- Sits on the front axle of a pool robot. One belt drives it from the rear axle; a second belt takes drive on to a brush roller.
- Axle: 7.95 mm with two flats 6 mm apart. 22 mm of length is free between a clip inboard and a 1 mm end disc outboard.
- Both belts are round-tooth, 5 mm pitch, 9 mm wide. The wheel belt runs outboard, from a 24-tooth pulley at equal speed. The roller belt runs inboard, 275 mm long, to a 14-tooth pulley at 72.9 mm centres.
- The end disc guides the wheel belt's outer edge. A flange on the roller's pulley guides the other belt's inner edge.
- Worst torque 2 N m, when the rear wheel has lost grip.
- Wet, gritty, no lubricant.
- Two per machine, 100,000 a year.

Equal speed fixes 24 teeth outboard. Inboard, a 275 mm belt at 72.9 mm centres with 14 teeth on the roller leaves 36 teeth, so the roller turns 2.57 times as fast as the wheel.

I mould both rims in one piece, since separate pulleys would each need their own grip on the axle. Acetal wears well wet and unlubricated. One flange, 60 mm across and 1.5 mm thick, stands between the belts and guides both. The mould parts there, and the teeth taper slightly towards each free end so that both halves draw.

The hub uses the whole 22 mm. Spread evenly over that length, 2 N m presses the flats with roughly 20 MPa, which acetal stands. For that even spread the bore runs parallel, its flats 6.1 mm apart from lead-in to lead-in. Half a degree of draft from both ends would open it there by about 0.1 mm a side, while 20 MPa dents the acetal by only some 0.02 mm. The load would gather near the flange, and on a third of the length it would be 60 MPa, with acetal yielding at about 65. The bore can do without draft, since acetal slips off polished cores this short. Deep rings are cored from each side down to a 2.5 mm web round the hub, and to the bare 1.5 mm flange between the smaller rim and the larger, so the rims cool evenly and stay round.

The model, in build123d:

```python
"""Twin pulley. The wheel belt runs outside its flange, and the roller belt inside."""

import math
from build123d import *

SIDES = (1, -1)  # the bore's two ends, and the axle's two flats
WALL = 2.5
DRAFT = math.tan(math.radians(1))
FILLET = 1.2
AXLE_D = 7.95
AXLE_FLAT = 3
BELT_PITCH = 5
BELT_LAND = 0.57
PULLEY_TEETH = 24
BRUSH_TEETH = 36
PULLEY_W = 11
PULLEY_FLANGE = 1.5


def turned(profile, plane=Plane.XY):
    """A (radius, height) profile, revolved about the plane's z."""
    return plane * Solid.revolve(Face(Wire.make_polygon([(r, 0, z) for r, z in profile])), 360, Axis.Z)


def post(d, tip, root, at=(0, 0), plane=Plane.XY, draft=DRAFT):
    """A round boss or core pin: d across at its tip, and wider by its draft toward its root."""
    return turned([(0, tip), (d / 2, tip), (d / 2 + draft * abs(root - tip), root), (0, root)], plane.shift_origin(plane.from_local_coords(at)))


def pin(d, start, end, at=(0, 0), plane=Plane.XY):
    return post(d, start, end, at, plane, 0)


def edges_at(shape, level, axis=Axis.Z):
    """The edges that lie at that level."""
    return [edge for edge in shape.edges() if all(abs((edge @ t).dot(axis.direction) - level) < 1e-3 for t in (0, 0.5, 1))]


def eased(solid, radius, level, axis=Axis.Z):
    """The solid with its edges at that level rounded. Cut out of a piece, it leaves a round inside corner."""
    return solid.fillet(radius, edges_at(solid, level, axis))


def d_bore(d, flat, start, end, flats=1):
    """A bore for a shaft with a flat toward +x, or two opposite: a lead-in at its start, then no draft, so that the flats bear on their whole length."""
    def section(z, grow):
        x, r = flat + grow, d / 2 + grow
        y = math.sqrt(r * r - x * x)
        arcs = [((x, y, z), (-r, 0, z), (x, -y, z))] if flats == 1 else [((s * x, s * y, z), (0, s * r, z), (-s * x, s * y, z)) for s in SIDES]
        return Wire([edge for arc, after in zip(arcs, arcs[::-1]) for edge in (Edge.make_three_point_arc(*arc), Edge.make_line(arc[2], after[0]))])

    return Solid.make_loft([section(start, 0.4), section(start + math.copysign(0.4, end - start), 0), section(end, 0)], ruled=True)


def axle_bore(start, end):
    return d_bore(AXLE_D + 0.1, AXLE_FLAT + 0.05, start, end, 2)


def pitch_radius(teeth):
    return teeth * BELT_PITCH / math.tau


def toothed(teeth, root, tip):
    """For an HTD 5M belt, with a groove on +x; drafted from the flange to the free end."""
    r = pitch_radius(teeth) - BELT_LAND
    with BuildPart() as part:
        add(post(2 * r - 0.2, tip, root, draft=DRAFT * 0.6))
        with PolarLocations(r - 0.5, teeth):
            add(post(3.25, root, tip + math.copysign(1, tip), draft=DRAFT * 0.6), mode=Mode.SUBTRACT)
    return part.part


def flange(teeth, thick=PULLEY_FLANGE):
    return pin(2 * (pitch_radius(teeth) - BELT_LAND) + 4, 0, thick)


def coring(teeth, mouth, floor):
    rim = pitch_radius(teeth) - 5
    return eased(turned([(6.5, mouth), (rim, mouth), (rim - 0.15, floor), (6.65, floor)]), FILLET, floor)


with BuildPart() as part:
    add([toothed(PULLEY_TEETH, PULLEY_FLANGE, PULLEY_W), flange(BRUSH_TEETH), toothed(BRUSH_TEETH, 0, -PULLEY_W)])
    add([coring(PULLEY_TEETH, PULLEY_W, WALL), coring(BRUSH_TEETH, -PULLEY_W, 0), *(axle_bore(s * PULLEY_W, PULLEY_FLANGE) for s in SIDES)], mode=Mode.SUBTRACT)

result = part.part
```
